This part clamps the rear of a choke's upper yoke and carries a 32 mm wide terminal rail above it. From the middle bolt's centre on the tie bars' rear face, M8 bolts in 9.8 mm tubes pull 6 kN each at 0 and 80 mm to both sides, the yoke's top is 18 mm up, two 4 mm rail rivets stand 95 and 45 mm to the left and 24.5 mm forward, their ends 1 mm deep underneath, and an M6 earth screw sits 39 mm to the left and 7 mm up. Six leads rise behind it at 16, 64 and 96 mm to both sides and need tying with 4.8 mm cable ties, two of them again at 29 mm right, 13.5 forward and 48 right, 22.5 forward; a screwdriver pushes down with 100 N up to 26.5 mm forward and 96 left, and 2,000 are needed a year.

One bent sheet does both jobs: an upright under the bolts and a shelf folded forward over the yoke. It is 2 mm galvanised steel, laser-cut and bent once, 240 mm long.

The shelf's underside is 3 mm above the yoke, which leaves 2 mm below the rivet ends. A 100 N push near one end, spread over about 45 mm of sheet, gives 100 x 26.5 / 30 mm³ = 88 MPa, under the 140 MPa at which soft sheet may yield.

Each lead has a pair of 2.5 mm slots, leaving a 6.5 mm bridge for its tie. The slots run right through the bend, so no slot ends in the bent zone. Two further pairs in the shelf hold the long leads. The outer bolts have slots to take up scatter.

The model, in FreeCAD:

```python
"""Rear clamp. Its top folds forward over the yoke as the terminal shelf.

The origin is on the tie bars' rear face at the clamp's lower edge, 14 mm below the middle bolt's centre; Y points to the rear.
"""

import math

import FreeCAD as App
import Part
from FreeCAD import Vector

PITCH = 80
YOKE = 38
STACK = 45
LIMB_H, BLOCK_H = 53.5, 50
GAP, YOKE_GAP = 1.5, 2  # the core's gaps, which help to set the upper yoke's height
CORE_Z = 2  # clear of the mounting plate
WINDOW_Z = CORE_Z + YOKE
GAP_Z = WINDOW_Z + LIMB_H
LIMB_TOP = GAP_Z + GAP + BLOCK_H
YOKE_Z = LIMB_TOP + YOKE_GAP
LIMBS = (-PITCH, 0, PITCH)
BOLT_HOLE, BOLT_UP = 10.5, 20  # above each yoke's lower edge
HIGH_Z = YOKE_Z + BOLT_UP
SHEET, BEND_R, FRAME_L = 2, 2, 240
TIE_T = 3
SEAT_Y = STACK / 2 + TIE_T
FACE_Y = SEAT_Y + SHEET
BOLT_SLOT_L, BOLT_SLOT_X = 20, 83
CLAMP_Z = 153
SHELF_H, SHELF_W = 37, 42.5
SHELF_Z = CLAMP_Z + SHELF_H
STUD_X = 39
RAIL_W = 32
RAIL_X, RAIL_Y = -FRAME_L / 2, FACE_Y - SHELF_W + RAIL_W / 2
RAIL_HOLE, RAIL_HOLES = 4.2, (25, 75)  # from the left end
SHELF_HOLES = [(RAIL_X + x, RAIL_Y - SEAT_Y, SHELF_H) for x in RAIL_HOLES]
LEAD_X = 16
LEAD_XS = [x + side * LEAD_X for x in LIMBS for side in (-1, 1)]
BRIDGE_Z, TIE_SLOT, TIE_SLOT_PITCH = 182.5, (6, 2.5), 9  # for heat-stabilised cable ties 4.8 wide
BRIDGE_LEG = SHELF_Z - BRIDGE_Z + TIE_SLOT[0] / 2
SHELF_TIES = {"W1": (29, 12), "W2": (48, 3)}
EARTH_HOLE = 6.6
SHELF_SCREW_Z = 174
BACK = Vector(0, 1, 0)


def bolt_row(height):
    """A hole for the middle bolt and slots for the outer two."""
    r = BOLT_HOLE / 2
    half = BOLT_SLOT_L / 2 - r
    row = [Part.makeCylinder(r, SHEET, Vector(0, 0, height), BACK)]
    for x in (-BOLT_SLOT_X, BOLT_SLOT_X):
        low_left = Vector(x - half, 0, height - r)
        low_right = Vector(x + half, 0, height - r)
        high_right = Vector(x + half, 0, height + r)
        high_left = Vector(x - half, 0, height + r)
        slot = Part.Wire([
            Part.makeLine(low_left, low_right),
            Part.Arc(low_right, Vector(x + half + r, 0, height), high_right).toShape(),
            Part.makeLine(high_right, high_left),
            Part.Arc(high_left, Vector(x - half - r, 0, height), low_left).toShape(),
        ])
        row.append(Part.Face(slot).extrude(BACK * SHEET))
    return row


def bent_section(height, width, thickness, radius):
    """Sheet of one thickness, with this inner radius at the corner."""
    x = -FRAME_L / 2
    bend_y, bend_z = -radius, height - thickness - radius
    end_y = thickness - width

    def on_bend(r):
        return Vector(x, bend_y + r * math.cos(math.pi / 4), bend_z + r * math.sin(math.pi / 4))

    outer = [
        Vector(x, thickness, 0),
        Vector(x, thickness, bend_z),
        Vector(x, bend_y, height),
        Vector(x, end_y, height),
    ]
    inner = [
        Vector(x, end_y, height - thickness),
        Vector(x, bend_y, height - thickness),
        Vector(x, 0, bend_z),
        Vector(x, 0, 0),
    ]
    return Part.Face(Part.Wire([
        Part.makeLine(outer[0], outer[1]),
        Part.Arc(outer[1], on_bend(radius + thickness), outer[2]).toShape(),
        Part.makeLine(outer[2], outer[3]),
        Part.makeLine(outer[3], inner[0]),
        Part.makeLine(inner[0], inner[1]),
        Part.Arc(inner[1], on_bend(radius), inner[2]).toShape(),
        Part.makeLine(inner[2], inner[3]),
        Part.makeLine(inner[3], outer[0]),
    ]))


section = bent_section(SHELF_H, SHELF_W, SHEET, BEND_R)
clamp = section.extrude(Vector(FRAME_L, 0, 0))

cuts = bolt_row(HIGH_Z - CLAMP_Z)
for x, y, z in SHELF_HOLES:
    cuts.append(Part.makeCylinder(RAIL_HOLE / 2, SHEET, Vector(x, y, z - SHEET)))
cuts.append(Part.makeCylinder(EARTH_HOLE / 2, SHEET, Vector(-STUD_X, 0, SHELF_SCREW_Z - CLAMP_Z), BACK))

# Pairs of slots for the cable ties
for side in (-1, 1):
    shift = side * TIE_SLOT_PITCH / 2
    for x in LEAD_XS:
        corner = Vector(x + shift - TIE_SLOT[1] / 2, SHEET - BRIDGE_LEG, SHELF_H - BRIDGE_LEG)
        cuts.append(Part.makeBox(TIE_SLOT[1], BRIDGE_LEG, BRIDGE_LEG, corner))
    for x, y in SHELF_TIES.values():
        corner = Vector(x - TIE_SLOT[0] / 2, y - SEAT_Y + shift - TIE_SLOT[1] / 2, SHELF_H - SHEET)
        cuts.append(Part.makeBox(TIE_SLOT[0], TIE_SLOT[1], SHEET, corner))

result = clamp.cut(cuts)
Part.show(result)
```
